- Purpose: make a thin carrying strap comfortable. The strap arches over a water tank that weighs 180 N when full.
- Strap: copper, 1.2 mm thick and 38 mm wide, bent to a half circle of 106.5 mm inside radius. Its edges are curled outward, away from the pad, and leave 33 mm flat between them. Measure from that circle's centre. The pad goes under the crown.
- A bare hand, 90 mm wide, closes round strap and pad together. It needs a rounded underside at least 25 mm wide, with no edge to cut the fingers.
- A filler cap, in front and lower down, ends 30 mm below the centre; the knuckles need 80 mm above it.
- It gets wet, is polished with the strap and must not work loose.
- 1,500 pads a year.

The strap alone loads the fingers along its edges, so I fill the crown with a hollow, half-round trough of 0.8 mm copper. Its underside has a 14 mm radius and is 28 mm wide. Under a 90 mm hand the full tank presses with 180 / (90 × 28) = 0.07 N/mm².

The trough's lowest line is straight, 80 mm above the arch's centre. That is 26.5 mm below the crown, enough to fill the hand, and leaves 110 mm above the cap. It runs out into the arch about 69 mm either side of the middle, so there is no end face to catch the fingers.

The whole rim lies against the strap's underside and can be soldered all round. At soldering heat, though, the air in a closed trough swells by about two thirds and blows pinholes in the seam, which then let water in. So two 3 mm holes, drilled and deburred before soldering, vent it through the lowest line, 60 mm either side of the middle and so 13 mm clear of the hand. They stay open as drains: when the tank is tipped sideways, one lets air in while the other runs. A single small hole would hold its water like a dropper. Because the trough curves in one direction only, it is rolled from a leaf-shaped blank and needs no forming die.

The part in CadQuery (millimetres):

```python
"""Hand pad."""

import cadquery as cq

THIN = 0.8
THICK = 1.2
TANK_R = 105
SLIP = 0.15  # solder gap
RIM_R = TANK_R + SLIP + THICK
ARCH_R = RIM_R + SLIP
STRAP_W = 38
PAD_Z, PAD_R = 80, 14
VENT_D, VENT_X = 3, 60  # clear of the hand

core = (
    cq.Workplane("YZ", origin=(-ARCH_R, 0, 0))
    .center(0, PAD_Z + THIN + ARCH_R / 2)
    .slot2D(ARCH_R, 2 * (PAD_R - THIN), 90)
    .extrude(2 * ARCH_R)
    .intersect(cq.Workplane("XZ").cylinder(STRAP_W, ARCH_R))
)

# the round bottom and the two flat sides, open towards the arch
trough = core.faces("<Z").vals() + core.faces("|Y").vals()

pad = cq.Workplane("XY")
for face in trough:
    pad = pad.add(face.thicken(THIN))

# let hot air out at soldering, and water afterwards
vents = cq.Workplane("XY").pushPoints([(-VENT_X, 0), (VENT_X, 0)]).circle(VENT_D / 2).extrude(PAD_Z + PAD_R)

result = pad.combine().cut(vents)
```
